Two 130-size motors and two gear trains form one block in a toy tank; this part is one half of its housing, 200,000 a year. From the rear axle's line (x, y) and the tank's middle plane (z outward), the motors lie at (11.5, ±8.3), facing opposite ways: cans 20.1 mm across, 15.1 over the flats and 25 long, solder tags on the outer flats, a 6.15 mm front boss, a 10 mm tail boss 2.3 long and a 2 mm shaft through both ends. The front faces lie 13.5 mm from the middle plane. Gears turn on 2 mm pins at (17, 2.4) and (10, -3.3), and the output's 4 mm journal at (0, 0), from z = 18.3 to 22.3. A cover closes the gears at z = 26. Ribs in the hull, 6.6 mm apart, grip the block at (21.2, 17.6) on one half and (21.2, -17.6) on the other, 2 to 7.5 mm from the middle plane. In a 1 m drop each 16 g motor pushes with about 52 N.

Because the motors face opposite ways, each half holds the front of one and the tail of the other. One ABS moulding therefore serves both sides, with one tool instead of two.

A 1.5 mm plate carries the gears. Cradles hold the cans with 0.1 mm of clearance at the plate and are open at the outer flats for the tags. A 6.25 mm hole centres the front boss, which sets the gear distance. The tail's recess leaves 0.2 mm of end play, so the halves always close.

Two ties at (21.2, ±17.6) join the halves. One ends in a spigot and the other in a socket, so identical halves fit each other, and each half takes one screw.

The pins press into blind 1.98 mm seats. The output journal runs in a greased 4.2 mm bore. Two posts rise to z = 26 to centre the cover and take its screws.

The model, in build123d:

```python
"""Gear case. One half: it cradles the front of one motor and the tail of the other, and carries that track's gears on its plate."""

import math
from build123d import *

WALL, THIN = 1.5, 1.2               # the plate's thickness and the cover's wall
DRAFT, SLIGHT = 1, 0.7              # degrees of draft on walls, and on ribs, bosses and in bores
PLAY = 0.2                          # of running fits
PILOT, PILOT_DEPTH, CLEAR = 1.6, 5.6, 2.3   # holes for a 2 x 6 mm tapping screw
BOSS, WELL = 4.4, 4.6               # that screw's boss, and the bore that sinks its head
LEAD_IN = 0.4                       # chamfer of bores, seats and spigots
MODULE = 0.5
CENTRE_PLAY = 0.05
STAGES = [(8, 24, 0.4), (10, 26, 0.35), (12, 30, 0.3)]   # pinion, wheel, profile shift
MOTOR_AT, FIRST_GEAR_WAY = (11.5, 8.3), -47         # degrees from the motor to the first gear
MOTOR_D, MOTOR_FLATS, MOTOR_L, MOTOR_TAIL = 20.1, 15.1, 25, 2.3     # FA-130 can
MOTOR_BOSS = 6.15
MOTOR_SHAFT = 2
MOTOR_TAIL_D = 10
CASE_Z = 13.5                                       # inner face of each half's plate
COVER_Z = 26
GEAR_Z = (16.2, 19.25, 22.3)
PIN_D = 2
PIN_Z = (14.35, 15.2)
JOURNAL_D = 4
TIE_AT, TIE_D, TIE_SPIGOT = (21.2, 17.6), 6.6, 1    # the two ties that join the halves; one enters the other's
COVER_SCREWS = [(19, -7.3), (5.6, 9.8)]


def slope(degrees):
    return math.tan(math.radians(degrees))


def polar(r, degrees, at=(0, 0)):
    return at[0] + r * math.cos(math.radians(degrees)), at[1] + r * math.sin(math.radians(degrees))


def both_flanks(half):
    """A symmetric outline from its half; the second number of each corner changes sign."""
    return [*half, *[(a, -b) for a, b in reversed(half)]]


def rectangle(x0, x1, y0, y1):
    return [(x0, y0), (x1, y0), (x1, y1), (x0, y1)]


def inset(corners, by):
    """The outline with every side moved inward."""
    points = [Vector(*c) for c in corners]
    way = math.copysign(1, sum(a.cross(b).Z for a, b in zip(points, points[1:] + points[:1])))
    normals = [Vector(0, 0, way).cross(b - a).normalized() for a, b in zip(points, points[1:] + points[:1])]
    moved = [p + (m + n) * (by / (1 + m.dot(n))) for p, m, n in zip(points, normals[-1:] + normals[:-1], normals)]
    return [(p.X, p.Y) for p in moved]


def outline(corners, plane=Plane.XY, radius=0):
    """A closed wire on a plane. radius: one for all corners, or one for each."""
    points = [plane.from_local_coords(c) for c in corners]
    radii = radius if isinstance(radius, (list, tuple)) else [radius] * len(points)
    bends = []
    for before, p, after, r in zip(points[-1:] + points[:-1], points, points[1:] + points[:1], radii):
        a, b = (before - p).normalized(), (after - p).normalized()
        half = math.radians(a.get_angle(b)) / 2
        bends.append((p + a * (r / math.tan(half)), p + (a + b).normalized() * (r / math.sin(half) - r), p + b * (r / math.tan(half))) if r else (p,))
    edges = []
    for bend, following in zip(bends, bends[1:] + bends[:1]):
        if len(bend) > 1:
            edges.append(Edge.make_three_point_arc(*bend))
        edges.append(Edge.make_line(bend[-1], following[0]))
    return Wire(edges)


def prism(corners, start, end, draft=DRAFT, radius=0, plane=Plane.XY):
    """An outline drawn from start to end along the plane's normal; it narrows on the way by the draft."""
    lean = abs(end - start) * slope(draft)
    far = [r and max(r - lean, 0.2) for r in radius] if isinstance(radius, (list, tuple)) else radius and max(radius - lean, 0.2)
    return Solid.make_loft([outline(corners, plane.offset(start), radius), outline(inset(corners, lean), plane.offset(end), far)], ruled=True)


def post(at, start, end, d, draft=SLIGHT, plane=Plane.XY):
    """A round post or core pin, d across at its end and wider toward its start by the draft."""
    foot = Plane(plane.from_local_coords((*at, start)), plane.x_dir, plane.z_dir * math.copysign(1, end - start))
    length = abs(end - start)
    return Solid.make_cone(d / 2 + length * slope(draft), d / 2, length, foot) if draft else Solid.make_cylinder(d / 2, length, foot)


def turned(profile):
    """A solid of revolution about z from (r, z) corners."""
    return Solid.revolve(Face(outline(profile, Plane.XZ)), 360, Axis.Z)


def standing(shape, at, z, way, plane=Plane.XY):
    """A shape that is drawn about z, set on a plane so that it points along its normal (1) or against it (-1)."""
    return shape.moved(Location(Plane(plane.from_local_coords((*at, z)), plane.x_dir, plane.z_dir * way)))


def lead_in(at, z, way, d, size=LEAD_IN):
    """The chamfer at the mouth of a bore that runs from z up (1) or down (-1)."""
    return standing(Solid.make_cone(d / 2 + size, d / 2 - 0.1, size + 0.1), at, z, way)


def spigot(at, start, end, d, size=LEAD_IN, plane=Plane.XY):
    """A post with a chamfered end."""
    r, length = d / 2, abs(end - start)
    profile = [(0, 0), (r + length * slope(SLIGHT), 0), (r, length - size), (r - size, length), (0, length)]
    return standing(turned(profile), at, start, math.copysign(1, end - start), plane)


def round_circles(circles, plane=Plane.XY):
    """The taut line round circles (centre, radius), which are listed anticlockwise."""
    ways = [math.degrees(math.atan2(b[1] - a[1], b[0] - a[0]) - math.acos((ra - rb) / math.dist(a, b))) for (a, ra), (b, rb) in zip(circles, circles[1:] + circles[:1])]
    edges = []
    for (a, ra), (b, rb), before, way in zip(circles, circles[1:] + circles[:1], ways[-1:] + ways[:-1], ways):
        edges.append(Edge.make_three_point_arc(*(plane.from_local_coords(polar(ra, before + f * ((way - before) % 360), a)) for f in (0, 0.5, 1))))
        edges.append(Edge.make_line(plane.from_local_coords(polar(ra, way, a)), plane.from_local_coords(polar(rb, way, b))))
    return Wire(edges)


def mirrored(shape):
    return [shape, shape.mirror(Plane.XZ)]


CENTRES = [MODULE * (pinion + wheel_) / 2 + CENTRE_PLAY for pinion, wheel_, _ in STAGES]
FIRST_AT = polar(CENTRES[0], FIRST_GEAR_WAY, MOTOR_AT)
REACH = math.hypot(*FIRST_AT)
SECOND_AT = polar(CENTRES[2], math.degrees(math.atan2(FIRST_AT[1], FIRST_AT[0]) - math.acos((CENTRES[2] ** 2 + REACH**2 - CENTRES[1] ** 2) / (2 * CENTRES[2] * REACH))))
SHAFTS = [MOTOR_AT, FIRST_AT, SECOND_AT, (0, 0)]
PLATE_TOP = CASE_Z + WALL


def gear_room(grown, z):
    """The outline round the gears and the cover's two posts."""
    tips = [MODULE * (wheel_ + 2) / 2 + 0.4 for _, wheel_, _ in STAGES]
    circles = [((0, 0), tips[2]), (SECOND_AT, tips[1]), (COVER_SCREWS[0], BOSS / 2 + 0.25), (FIRST_AT, tips[0]), (MOTOR_AT, 3.6), (COVER_SCREWS[1], BOSS / 2 + 0.25)]
    return round_circles([(at, r + grown) for at, r in circles], Plane.XY.offset(z))


def can_line(grown, z, at=(0, 0)):
    """The motor's section: a circle with two flats."""
    r, flat = MOTOR_D / 2 + grown, MOTOR_FLATS / 2 + grown
    reach = math.sqrt(r * r - flat * flat)
    a, b, c, d, e, f = [(at[0] + x, at[1] + y, z) for x, y in ((reach, -flat), (r, 0), (reach, flat), (-reach, flat), (-r, 0), (-reach, -flat))]
    return Wire([Edge.make_three_point_arc(a, b, c), Edge.make_line(c, d), Edge.make_three_point_arc(d, e, f), Edge.make_line(f, a)])


TIE_SEAT, TIE_FLOOR = TIE_SPIGOT + WALL, PILOT_DEPTH - TIE_SPIGOT     # the floors of the two ties' wells

lean = CASE_Z * slope(SLIGHT)
motors, ties = both_flanks([MOTOR_AT]), both_flanks([TIE_AT])
with BuildPart() as case:
    add(Solid.extrude(Face(gear_room(THIN + 0.18, CASE_Z)), (0, 0, WALL)))
    add([Solid.extrude(Face(can_line(1.45, CASE_Z, at)), (0, 0, WALL)) for at in motors] + [post(at, CASE_Z, PLATE_TOP, TIE_D + 0.3, 0) for at in ties])
    # cradles, open at the outer flats for the motors' tags
    add([Solid.make_loft([can_line(1.35 - lean, 0, at), can_line(1.35, CASE_Z, at)], ruled=True) for at in motors])
    add([post(at, CASE_Z, 0, TIE_D - 0.1) for at in ties])
    add([Solid.make_loft([can_line(0.1 + lean, 0, at), can_line(0.1, CASE_Z, at)], ruled=True) for at in motors], mode=Mode.SUBTRACT)
    add(mirrored(prism(rectangle(MOTOR_AT[0] - 5, MOTOR_AT[0] + 5, MOTOR_AT[1] + 5, MOTOR_AT[1] + 12), 0, CASE_Z, SLIGHT)), mode=Mode.SUBTRACT)
    # one tie has a socket and sinks a screw's head; the other has a spigot, and takes the other half's screw
    add(spigot(ties[1], 0, -TIE_SPIGOT, BOSS, 0.3))
    add([post(ties[0], 0, TIE_SPIGOT + 0.1, BOSS + 0.1), lead_in(ties[0], 0, 1, BOSS + 0.1, 0.3)], mode=Mode.SUBTRACT)
    add([post(ties[0], PLATE_TOP, TIE_SEAT, WELL - 0.3), post(ties[0], 0, 4, CLEAR, 0), post(ties[1], PLATE_TOP, TIE_FLOOR, WELL - 0.5), post(ties[1], -2, 7, PILOT, 0)], mode=Mode.SUBTRACT)
    # the one motor's boss centres it; the other's tail has end play, so that the halves always close, and its shaft a hole
    add([post(motors[0], CASE_Z, PLATE_TOP, MOTOR_BOSS + 0.1, 0), lead_in(motors[0], CASE_Z, 1, MOTOR_BOSS + 0.1)], mode=Mode.SUBTRACT)
    add([post(motors[1], CASE_Z, MOTOR_L + MOTOR_TAIL + PLAY - CASE_Z, MOTOR_TAIL_D + 0.6, 0), post(motors[1], CASE_Z, PLATE_TOP, MOTOR_SHAFT + 1.2, 0)], mode=Mode.SUBTRACT)
    # blind seats of the two pins, whose other ends the cover holds; the output's greased inner bearing; the cover's posts
    for at, z, floor in zip(SHAFTS[1:], GEAR_Z, PIN_Z):
        add(post(at, PLATE_TOP - 0.5, z - PLAY, 4))
        add([post(at, floor, z, PIN_D - 0.02, 0), lead_in(at, z - PLAY, -1, PIN_D - 0.02, 0.3)], mode=Mode.SUBTRACT)
    add(post((0, 0), PLATE_TOP - 0.5, GEAR_Z[2] - PLAY, JOURNAL_D + 2.5))
    add([post((0, 0), CASE_Z - 1, GEAR_Z[2], JOURNAL_D + PLAY), lead_in((0, 0), GEAR_Z[2] - PLAY, -1, JOURNAL_D + PLAY, 0.3)], mode=Mode.SUBTRACT)
    add([spigot(at, PLATE_TOP - 0.5, COVER_Z, BOSS - 0.2, 0.3) for at in COVER_SCREWS])
    add([post(at, COVER_Z, PLATE_TOP + 1, PILOT - 0.2) for at in COVER_SCREWS], mode=Mode.SUBTRACT)

result = case.part
```
